In a spring-closed brake this is the fixed face against which the friction disc is pressed. The disc is 46 mm across and pushes with 262 N. Braking torque is about 4 Nm, and the face runs dry.

Three M3 screws on a 52 mm circle, at 30°, 150° and 270° from the horizontal, hold the part on 5.4 mm posts that are ground to length. A square hub, 28.6 mm over its rounded corners, turns in the middle.

The brake body is 60 mm round with a flat on top, 27 mm above the axis, and leads run along that flat. Two small plug sockets will be bonded to the front face, from 22 mm above the axis upward. The motor's housing is bored 66 mm, and the winding ends 10 mm in front of the posts. One per motor, so 400 a year.

A flat plate does this job, so it is laser-cut from S235, drilled and ground on both faces. Flat, parallel faces matter because the brake works with an air gap of tenths of a millimetre.

Its outline repeats the brake body: 60 mm round with the flat at 27 mm, so the leads pass over both. That leaves 2.3 mm of metal outside the screw holes, and room above the bore for the two sockets.

The 36 mm bore clears the hub's corners by 3.7 mm. It also keeps the disc from rubbing near the centre. Contact lies between 36 and 46 mm, where the same push gives more torque.

The posts stand 45 mm apart, and each span carries 87 N. Where the flat leaves it 9 mm wide, 2.8 mm of thickness keeps the bending to 87 × 45 / 8 / 11.8 = 41 MPa.

The plate is phosphated dry. Oil would protect it better, but would spoil the friction.

CAD program (build123d, mm):

```python
"""Counterplate."""

from math import cos, radians, sin
from build123d import *

CLEAR = {2.5: 2.9, 3: 3.4, 4: 4.5, 5: 5.5, 6: 6.6}
BRAKE_D = 60
BRAKE_PCD = 52
BRAKE_FLAT = 27                 # the leads of coil and thermistors run along it
BRAKE_SCREWS = 3
COUNTER_T = 2.8
COUNTER_BORE = 36


def polar(radius, angle):
    return radius * cos(radians(angle)), radius * sin(radians(angle))


def circle_of(pcd, count, start=0):
    return [polar(pcd / 2, start + 360 * k / count) for k in range(count)]


BRAKE_HOLES = circle_of(BRAKE_PCD, BRAKE_SCREWS, 30)


def brake_outline(d=BRAKE_D, flat=BRAKE_FLAT):
    with BuildSketch() as sketch:
        Circle(d / 2)
        with Locations((0, flat)):
            Rectangle(d, d, align=(Align.CENTER, Align.MIN), mode=Mode.SUBTRACT)
    return sketch.sketch


bore = COUNTER_BORE
hole = CLEAR[3]
thickness = COUNTER_T

with BuildPart() as plate:
    with BuildSketch():
        add(brake_outline())
        Circle(bore / 2, mode=Mode.SUBTRACT)
        with Locations(BRAKE_HOLES):
            Circle(hole / 2, mode=Mode.SUBTRACT)
    extrude(amount=thickness)

result = plate.part
```
